A 3 kg servo motor hangs on this end plate of a ball screw stage, in line with the screw, and turns it with up to 7.2 Nm. The motor has a 70 mm pilot 3 high, four M5 screws on a 90 circle at 45° and a 19 x 35 shaft, which must fill a 17 mm long coupling hub, 40 across, that starts 1 mm behind the plate. Measured from the underside and centre plane, the shaft lies at height 48, the end of the 150 wide base takes M6 screws at (±49.5, 72.5) and M4 at (±35, 6.5), a cover 134 wide and 103 high takes M4 at (±38, 95.5), and the base offers two flat seats at height 20 that end at upright shoulders at x ±49.5 for lining up; 500 a year work indoors among dry chips.

The shaft sets the thickness: 16 of plate, 1 of gap and 17 of hub make 34, just inside the shaft's 35. That also gives the M5 motor screws a full thread.

The plate is milled from 6061-T6. The motor's face is cut parallel to the back, so that the motor sits square, and in one set-up with the pilot and the bore behind it. The plate is then turned over and the pins' holes are placed from that bore, which keeps the pilot true to them. The pilot is 70 wide and 4 deep, 1 more than the motor's. A 44 bore behind it lets the 40 mm hub pass.

Screws alone would leave the motor's height to chance. Two 4 mm pins, pressed 8 deep into the back at (±47.47, 22), rest on the base's seats with 0.03 to each shoulder, and so set the motor's height and sideways place. The outline follows base and cover; its inside corners have a 6 mm radius for the end mill. The heads of the screws that hold the plate to base and cover are sunk.

The model, in FreeCAD:

```python
"""Servo plate."""

import math
import FreeCAD as App
import Part
from FreeCAD import Vector

CLEARANCE = {4: 4.5, 5: 5.5, 6: 6.6}
COUNTERBORE = {4: (8, 4.5), 6: (11, 6.5)}  # diameter, depth
DRILL_POINT = 140
MOUTH = 0.3  # chamfer at tapped and reamed holes
LEAD_IN = 0.5  # chamfer at seats and pilots
EDGE = 0.5  # chamfer round the plate
CHIP_ROOM = 0.6  # under a reamer
DOWEL_PRESS = 0.01
AXIS_Z = 48
MOTOR_PLATE_T = 16
FOOT_X, SIDE_X, SIDE_STEP_Z = 75, 74.5, 26
BASE_PORT = (49.5, 72.5)
RELIEF = 1
SEAT_Z = 20
BASE_LOW_SCREW = (35, 6.5)
PLATE_DOWEL_D, PLATE_DOWEL_LEN, PLATE_DOWEL_PLAY = 4, 16, 0.03
COVER_X, EAVE_Z, CROWN_X, CROWN_Z, CROWN_STEP = 67, 96.5, 39, 103, (41.5, 101.3)
COVER_PORTS = [(38, 95.5), (55.5, 90.5)]  # M4; the motor plate uses the inner pair only
SHOULDER = [(SIDE_X, 55), (COVER_X, 60)]
PLATE_RELIEF_X = 24
PLATE_HOLLOW_R = 6  # inside corners take the end mill
ROOF = [(COVER_X, EAVE_Z, 2), (*CROWN_STEP, PLATE_HOLLOW_R), (CROWN_X, CROWN_Z, 1)]
LOW_COUNTERBORE = 7.5
SERVO_PILOT, SERVO_PILOT_DEPTH, SERVO_PCD, SERVO_BORE = 70, 4, 90, 44  # 80 frame servo flange
RAIL_X = 42
RAIL_W = 15
SHOULDER_X = RAIL_X + RAIL_W / 2
PLATE_DOWEL = (SHOULDER_X - PLATE_DOWEL_PLAY - PLATE_DOWEL_D / 2, SEAT_Z + PLATE_DOWEL_D / 2)


def both(*points):
    """Each point and its mirror image in x."""
    return [(side * x, v) for x, v in points for side in (-1, 1)]


def circle_of(diameter, angles, z=0):
    return [(diameter / 2 * math.cos(math.radians(a)), z + diameter / 2 * math.sin(math.radians(a))) for a in angles]


DIAGONALS = (45, 135, 225, 315)
SERVO_SCREWS = circle_of(SERVO_PCD, DIAGONALS, AXIS_Z)
CENTRE = [(0, AXIS_Z)]


def facing_motor(y):
    return App.Placement(Vector(0, y, 0), App.Rotation(Vector(1, 0, 0), 90))


def facing_far(y):
    return App.Placement(Vector(0, y, 0), App.Rotation(Vector(0, 0, 1), 180) * App.Rotation(Vector(1, 0, 0), 90))


def on(face, points):
    return [face * App.Placement(Vector(x, y, 0), App.Rotation()) for x, y in points]


ALONG = Vector(0, 1, 0)


def outline(corners):
    """A face in the XZ plane through the corners (x, z, radius)."""
    points = [Vector(x, 0, z) for x, z, radius in corners]
    arcs = []
    for i, (x, z, radius) in enumerate(corners):
        corner = points[i]
        back = (points[i - 1] - corner).normalize()
        ahead = (points[(i + 1) % len(points)] - corner).normalize()
        half_angle = back.getAngle(ahead) / 2
        setback = radius / math.tan(half_angle)
        inward = (back + ahead).normalize()
        middle = corner + inward * (radius / math.sin(half_angle) - radius)
        arcs.append((corner + back * setback, middle, corner + ahead * setback))
    edges = []
    for i, (start, middle, end) in enumerate(arcs):
        edges.append(Part.LineSegment(arcs[i - 1][2], start).toShape())
        edges.append(Part.Arc(start, middle, end).toShape())
    return Part.Face(Part.Wire(edges))


def symmetric(half):
    """A face from the corners of its right half, listed from bottom to top."""
    return outline(half + [(-x, z, radius) for x, z, radius in reversed(half)])


def turned(points):
    """A solid of revolution about z through the points (diameter, z)."""
    profile = [Vector(d / 2, 0, z) for d, z in points]
    face = Part.Face(Part.makePolygon(profile + profile[:1]))
    return face.revolve(Vector(0, 0, 0), Vector(0, 0, 1), 360)


def drill_tip(d):
    return d / 2 / math.tan(math.radians(DRILL_POINT / 2))


def plain(d, depth, mouth=MOUTH):
    return turned([(0, 0), (d + 2 * mouth, 0), (d, -mouth), (d, -depth), (0, -depth)])


def dowel_hole(d, depth):
    drilled = round(d, 1) - 0.2
    return turned([(0, 0), (d + 2 * MOUTH, 0), (d, -MOUTH), (d, -depth), (drilled, -depth), (drilled, -depth - CHIP_ROOM), (0, -depth - CHIP_ROOM - drill_tip(drilled))])


def counterbored(size, through, d=None, sink=None):
    d, sink = d or COUNTERBORE[size][0], sink or COUNTERBORE[size][1]
    return turned([(0, 0), (d, 0), (d, -sink), (CLEARANCE[size], -sink), (CLEARANCE[size], -through), (0, -through)])


def holes(part, hole, face, points):
    """The part with the hole cut at each point of the face."""
    return part.cut([hole.transformed(place.toMatrix()) for place in on(face, points)])


def plate_outline():
    return symmetric([(PLATE_RELIEF_X, RELIEF, PLATE_HOLLOW_R), (PLATE_RELIEF_X + 2.5, 0, 1), (FOOT_X, 0, 1.5),
                      (FOOT_X, SIDE_STEP_Z - 1, 1), (SIDE_X, SIDE_STEP_Z + 1, PLATE_HOLLOW_R),
                      (*SHOULDER[0], 2), (*SHOULDER[1], PLATE_HOLLOW_R), *ROOF])


def end_plate(thickness, outer, small_screws):
    """The plate's outline, with counterbored holes for the screws into base and cover."""
    plate = plate_outline().extrude(ALONG * thickness)
    rims = [e for e in plate.Edges if abs(e.CenterOfMass.y - thickness / 2) > thickness / 2 - 0.01]
    plate = plate.makeChamfer(EDGE, rims)
    plate = holes(plate, counterbored(6, thickness), outer, both(BASE_PORT))
    plate = holes(plate, counterbored(4, thickness, d=LOW_COUNTERBORE), outer, both(BASE_LOW_SCREW))
    plate = holes(plate, counterbored(4, thickness), outer, both(*small_screws))
    return plate


outer = facing_motor(0)
plate = end_plate(MOTOR_PLATE_T, outer, COVER_PORTS[:1])
plate = holes(plate, plain(SERVO_PILOT, SERVO_PILOT_DEPTH, LEAD_IN), outer, CENTRE)
plate = holes(plate, plain(SERVO_BORE, MOTOR_PLATE_T, LEAD_IN), facing_motor(SERVO_PILOT_DEPTH), CENTRE)
plate = holes(plate, plain(5, MOTOR_PLATE_T), outer, SERVO_SCREWS)
plate = holes(plate, dowel_hole(PLATE_DOWEL_D - DOWEL_PRESS, PLATE_DOWEL_LEN / 2), facing_far(MOTOR_PLATE_T), both(PLATE_DOWEL))

result = plate
Part.show(result)
```
